This is the connection side of a robot's base, five a year, for indoor use. Seen from behind, measure from the bench and the middle. The frame is 451.2 mm wide and 122 mm high, with M3 nuts sliding in a level slot at 112 mm and in upright slots 215.6 mm to each side. Behind it, the space between the posts is free from -205 to 205 mm and from 10 to 102 mm high. A blower draws outside air at (-60, 60) through a 76 mm mouth under an 80 mm wire guard. An 80 mm fan must blow warm air out at the left, past the electronics there, and fresh air must come in at the right. Guard and fan have screws on a 71.5 mm square. Also to be fitted are a mains inlet (body 47 × 27 mm, screws 40 mm apart, upright), an M12 stop socket, an 8 mm power jack and two 22 mm data sockets.

Many openings in a flat sheet suit laser cutting, and 3 mm white acrylic insulates round the mains inlet. The outline is 441.2 by 115 mm, with four 3.4 mm holes on the slots.

The blower fixes one 76 mm opening at (-60, 60). The fan gets another at (-156, 60). Its 80 mm case then ends at -196, clear of the post, and 20 mm of sheet stays between the two openings for the guards' screws.

The mains inlet goes to the far right, at (168, 48), away from the small sockets. Those stand in one row at 74 mm height: jack at 2, data at 34 and 72, stop at 108. The 38 mm between the data sockets leaves room for their nuts.

Below that row, six slots of 50 × 6 mm let the cooling air in, so it crosses the base before it reaches the fan. Webs of at least 6 mm remain between the slots.

CAD program (FreeCAD, mm):

```python
"""Rear panel."""

import FreeCAD as App
import Part
from FreeCAD import Vector

CLEAR = {3: 3.4, 4: 4.5, 5: 5.5, 6: 6.6}
Z = Vector(0, 0, 1)


def grid(xs, ys):
    return [(x, y) for y in ys for x in xs]


def four(x, y, cx=0, cy=0):
    return grid((cx - x, cx + x), (cy - y, cy + y))


def rectangle(x0, x1, y0, y1, r):
    """A rectangular face with rounded corners."""
    return Part.Face(Part.Wire([
        Part.makeLine(Vector(x0 + r, y0, 0), Vector(x1 - r, y0, 0)),
        Part.makeCircle(r, Vector(x1 - r, y0 + r, 0), Z, 270, 360),
        Part.makeLine(Vector(x1, y0 + r, 0), Vector(x1, y1 - r, 0)),
        Part.makeCircle(r, Vector(x1 - r, y1 - r, 0), Z, 0, 90),
        Part.makeLine(Vector(x1 - r, y1, 0), Vector(x0 + r, y1, 0)),
        Part.makeCircle(r, Vector(x0 + r, y1 - r, 0), Z, 90, 180),
        Part.makeLine(Vector(x0, y1 - r, 0), Vector(x0, y0 + r, 0)),
        Part.makeCircle(r, Vector(x0 + r, y0 + r, 0), Z, 180, 270),
    ]))


BASE, BASE_HEIGHT, PANEL, TOP_PANEL = 457.2, 127, 3, 5
RAIL = 20
FOOT_HEIGHT, FLOOR = 4, 6
FLOOR_TOP, FRAME_TOP, FRAME = FOOT_HEIGHT + FLOOR, BASE_HEIGHT - TOP_PANEL, BASE / 2 - PANEL
RAIL_AT = FRAME - RAIL / 2
RAIL_HEIGHT = FRAME_TOP - RAIL / 2
REVEAL = 5
PANEL_HALF = FRAME - REVEAL
PANEL_FOOT = 2
SIDE_OUTLINE = rectangle(-PANEL_HALF, PANEL_HALF, PANEL_FOOT, FRAME_TOP - REVEAL, 1)
RAIL_SCREWS, POST_SCREWS = grid((-130, 130), (RAIL_HEIGHT,)), grid((-RAIL_AT, RAIL_AT), (30,))
DUCT_D = 76
DUCT_BEND = 45
OUTLET_AT, BLOWER_AXIS, BLOWER_LENGTH = (50, -60), 50, 127
BLOWER_AT = (OUTLET_AT[0] + DUCT_BEND + 2 + BLOWER_LENGTH / 2, OUTLET_AT[1])
INLET_AT, INLET_CUT, INLET_HOLES = (168, 48), (47.5, 27.5), grid((0,), (-20, 20))  # IEC 60320 C14 inlet
STOP_AT, STOP_HOLE, JACK_AT, JACK_HOLE = (108, 74), 12.2, (2, 74), 8.2  # M12 socket, 5.5 mm DC jack
DATA_PORTS, DATA_HOLE = {"Network port": (34, 74), "USB port": (72, 74)}, 22.3  # 22 mm panel ports
INTAKE_AT = (BLOWER_AT[1], FLOOR_TOP + BLOWER_AXIS)
GUARD_HOLES = four(35.75, 35.75)
VENT = (50, 6)
REAR_VENTS = grid((40, 100), range(20, 45, 12))
FAN_AT = (-156, INTAKE_AT[1])


def shifted(at, holes):
    return [(at[0] + x, at[1] + y) for x, y in holes]


def prism(face, start, end):
    return face.translated(Vector(0, 0, start)).extrude(Vector(0, 0, end - start))


def hole(d, start, end, at):
    return [Part.makeCylinder(d / 2, end - start, Vector(x, y, start)) for x, y in at]


def vents(at, thick):
    r = VENT[1] / 2
    half = VENT[0] / 2 - r
    slot = Part.Face(Part.Wire([
        Part.makeLine(Vector(-half, -r, 0), Vector(half, -r, 0)),
        Part.Arc(Vector(half, -r, 0), Vector(half + r, 0, 0), Vector(half, r, 0)).toShape(),
        Part.makeLine(Vector(half, r, 0), Vector(-half, r, 0)),
        Part.Arc(Vector(-half, r, 0), Vector(-half - r, 0, 0), Vector(-half, -r, 0)).toShape(),
    ]))
    return [prism(slot.translated(Vector(x, y, 0)), 0, thick) for x, y in at]


def make_side_panel():
    part = prism(SIDE_OUTLINE, 0, PANEL)
    return part.cut(hole(CLEAR[3], 0, PANEL, RAIL_SCREWS + POST_SCREWS))


def make_rear_panel():
    inlet = rectangle(INLET_AT[0] - INLET_CUT[0] / 2, INLET_AT[0] + INLET_CUT[0] / 2, INLET_AT[1] - INLET_CUT[1] / 2, INLET_AT[1] + INLET_CUT[1] / 2, 1)
    cuts = [prism(inlet, 0, PANEL)]
    cuts += hole(CLEAR[3], 0, PANEL, shifted(INLET_AT, INLET_HOLES) + shifted(INTAKE_AT, GUARD_HOLES) + shifted(FAN_AT, GUARD_HOLES))
    cuts += hole(STOP_HOLE, 0, PANEL, [STOP_AT])
    cuts += hole(JACK_HOLE, 0, PANEL, [JACK_AT])
    cuts += hole(DATA_HOLE, 0, PANEL, DATA_PORTS.values())
    cuts += hole(DUCT_D, 0, PANEL, [INTAKE_AT, FAN_AT])
    cuts += vents(REAR_VENTS, PANEL)
    return make_side_panel().cut(cuts)


result = make_rear_panel()
Part.show(result)
```
